- Lets a planer's user return to a set board thickness: it sticks out below the moving head and lands on a fixed bolt.
- Datum: underside of its holder on the head, z up.
- Holder: 10.1 mm bore, 23 mm high. A sprung half nut, M10 × 1.5, grips at z 10; pressed, it lets the rod slide.
- For a board of thickness T the landing bolt lies T + 5.5 mm below the holder. T runs from 5 to 60 mm.
- Pulled up, the rod must not project at all.
- Set by bare fingers, quickly and then finely.
- Thrust: about 700 N when the head is wound gently down onto it.
- 4,000 a year; dusty air.

The longest reach is 60 + 5.5 = 65.5 mm below a 23 mm holder. I make the shank 92 mm long, so the head meets the holder after 69 mm of travel. In its top position the rod's tip is level with the holder's underside.

The M10 thread runs over 89 mm, because the half nut must find it at every setting. Sliding gives the quick adjustment, and one turn gives 1.5 mm for the fine one. A 13 mm head, 9 mm high, is the finger grip. Between thread and head a 3 mm neck of 7.8 mm lets the threading tool run out.

Thrust passes from the tip to the half nut through the thread's core: 700 N / 52 mm² = 13 MPa. Free-cutting steel 11SMnPb30 is ample and turns quickly from bar. Zinc plating keeps the thread from rusting, and a 1 mm chamfer leads the tip into the bore.

The part in CadQuery (millimetres):

```python
"""Stop rod."""

import cadquery as cq

ROD_L = 92
edge = 1

result = (
    cq.Workplane("XY")
    .circle(10 / 2)
    .extrude(ROD_L - 3)
    .faces("<Z")
    .edges()
    .chamfer(edge)
    .faces(">Z")
    .workplane()
    .circle(7.8 / 2)
    .extrude(3)
    .faces(">Z")
    .workplane()
    .circle(13 / 2)
    .extrude(9)
    .faces(">Z")
    .edges()
    .chamfer(edge)
)
```
